Behind the brush of a panel-washing robot, a silicone blade 1,168 mm long and 3 mm thick wipes the glass. Something must carry it under the head's beam and keep it straight.

Take the datum at the lower rear edge of the beam, at mid-length. The beam's underside is 20 mm wide. It has a slot along its middle, 10 mm forward of the datum, with M5 nuts at the centre and at 283 and 566 mm either side.

The blade's front face must lie flush with the beam's rear face. A clamping strip 20 mm high presses it on from behind with eight M4 screws, 164 mm apart and centred, 11 mm below the datum. The glass is 48 mm below the datum, and the blade needs its last 20 mm free to bend.

The blade drags with up to 20 N over its length. Always wet, often with detergent. 200 a year.

Stock angle of 20 × 20 × 3 mm fits without any forming. One leg lies under the beam and matches its width; the other hangs down flush with its rear face and backs the blade. It ends 20 mm below the beam and the clamping strip 1 mm lower, so the blade has 27 mm to bend in.

I saw it from 6063-T6 to 1,168 mm, the blade's own length, so that the blade is backed to its ends. Then it is drilled and anodised against the detergent.

The upper leg has five 5.5 mm holes at 283 mm, 10 mm from the corner. The hanging leg has eight 4.5 mm holes at 164 mm, 11 mm from the corner, and the outermost are 10 mm from the ends.

Stiffness is ample. The drag is 0.017 N/mm, and with some 4,000 mm⁴ the angle bends less than 0.01 mm between two screws, so the blade stays straight.

The part in build123d (millimetres):

```python
"""Squeegee angle. Its y leg hangs down, and its z leg lies under the beam."""

from build123d import *

CLEAR = {3: 3.4, 4: 4.5, 5: 5.5, 6: 6.6, 8: 9}  # clearance holes, ISO 273
HEAD_X = (-620, 556)
END_T = 4
HOOD_L, HEAD_MID = HEAD_X[1] - HEAD_X[0] - 2 * END_T, sum(HEAD_X) / 2
BEAM_Z = 68
BEAM = (20, 40)
BEAM_LOW = BEAM_Z - BEAM[1] / 2
BEAM_SCREWS = [HEAD_MID + k * 283 for k in range(-2, 3)]
ANGLE = (20, 3)
STRIP_Z = 37
STRIP_SCREWS = [HEAD_MID + (k - 3.5) * 164 for k in range(8)]
HIGH = (Align.CENTER, Align.CENTER, Align.MAX)


def rounded(corners):
    """A face through corners (x, y) or (x, y, radius)."""
    with BuildSketch(mode=Mode.PRIVATE) as face:
        area = sum(a[0] * b[1] - a[1] * b[0] for a, b in zip(corners, corners[1:] + corners[:1]))
        Polygon(*[c[:2] for c in (corners if area > 0 else corners[::-1])], align=None)
        for x, y, r in (c for c in corners if len(c) == 3 and c[2]):
            fillet(face.vertices().sort_by_distance((x, y, 0))[0], r)
    return face.sketch


def holes(points, d, plane=Plane.XY, depth=None):
    """Holes at points of a plane: right through, or so deep under it."""
    with Locations([Location(plane) * Pos(*p) for p in points]):
        if depth:
            Cylinder(d / 2, depth, align=HIGH, mode=Mode.SUBTRACT)
        else:
            Hole(d / 2)


def stock_angle(y, z, t, length):
    """A length of angle with its corner on the x axis."""
    with BuildPart() as angle:
        extrude(Plane.YZ * rounded([(0, 0), (y, 0), (y, t), (t, t), (t, z), (0, z)]), amount=length / 2, both=True)
    return angle.part


leg, t = ANGLE
with BuildPart() as angle:
    add(stock_angle(leg, leg, t, HOOD_L))
    holes([(x - HEAD_MID, BEAM[0] / 2) for x in BEAM_SCREWS], CLEAR[5], Plane.XZ)
    holes([(x - HEAD_MID, BEAM_LOW - STRIP_Z) for x in STRIP_SCREWS], CLEAR[4])

result = angle.part
```
